A video processor in a closed plastic robot gives off 0.8 W and needs help to shed it to the air inside. Design the piece that takes the heat from its top.

Datum: the midpoint between the two screw posts, on the plane of their tops.
- Posts at x ±25 mm, for 2 mm screws from above.
- The processor is 9 x 9 mm, centred at y 6, with its top 1.6 mm below the datum plane. A soft thermal pad fills that gap.
- Rows of plugs stand higher than the datum plane, ahead of y -7 and behind y 20.
- Width is free up to x ±30, except for two round columns, 7.6 mm across, that rise past the plate at x ±26.3, y 10.5.
- No sharp corners near the leads.
- The robot is shaken and tumbled but puts no other load on the piece.
- 60,000 a year.

The heat has to spread sideways and then leave through a large surface, so a flat sheet of nearly pure aluminium is enough. At this volume a compound die stamps outline and holes in one stroke, and tumbling takes off the burrs.

The plate is 1 mm thick and 42 mm wide, and runs from y -5 to 17. That puts the processor exactly at its middle and leaves 2 to 3 mm to the plugs on both sides. Two ears, 10 mm wide, reach out to the screws at ±25. The plate's sides clear the columns by 1.5 mm, and the ears by 1.7 mm. 

The area is about 1,070 mm² a side, against 81 mm² for the bare processor. If all the heat left through the plate, at 10 W/m²K from both sides, it would run 0.8 / (10 × 0.00214) = 37 K above the air inside. The board takes some of it; the real figure must be tested. Corners are rounded to 2 mm, and the holes are 2.3 mm.

The model, in FreeCAD:

```python
"""Heat spreader."""

import FreeCAD as App
import Part
from FreeCAD import Vector

CLEAR_D = 2.3
MAIN_W = 42
SPREADER_T = 1
SPREADER_W = 22
SPREADER_X, SPREADER_Y, SPREADER_EAR = 25, 0, 5  # its two screws


def spreader_corners():
    """The corners of the plate's half at positive x, with its ear."""
    front, back, ear = SPREADER_Y - SPREADER_EAR, SPREADER_Y - SPREADER_EAR + SPREADER_W, SPREADER_Y + SPREADER_EAR
    return [(SPREADER_X + 4, front), (SPREADER_X + 4, ear), (MAIN_W / 2, ear), (MAIN_W / 2, back)]


corners = spreader_corners() + [(-x, y) for x, y in reversed(spreader_corners())]
points = [Vector(x, y, 0) for x, y in corners]
plan = Part.Face(Part.makePolygon(points + points[:1]))
p = plan.extrude(Vector(0, 0, SPREADER_T))
p = p.makeFillet(2, [e for e in p.Edges if e.BoundBox.ZLength > SPREADER_T / 2])

for x in (-SPREADER_X, SPREADER_X):
    p = p.cut(Part.makeCylinder(CLEAR_D / 2, SPREADER_T + 2, Vector(x, SPREADER_Y, -1)))

result = p
Part.show(result)
```
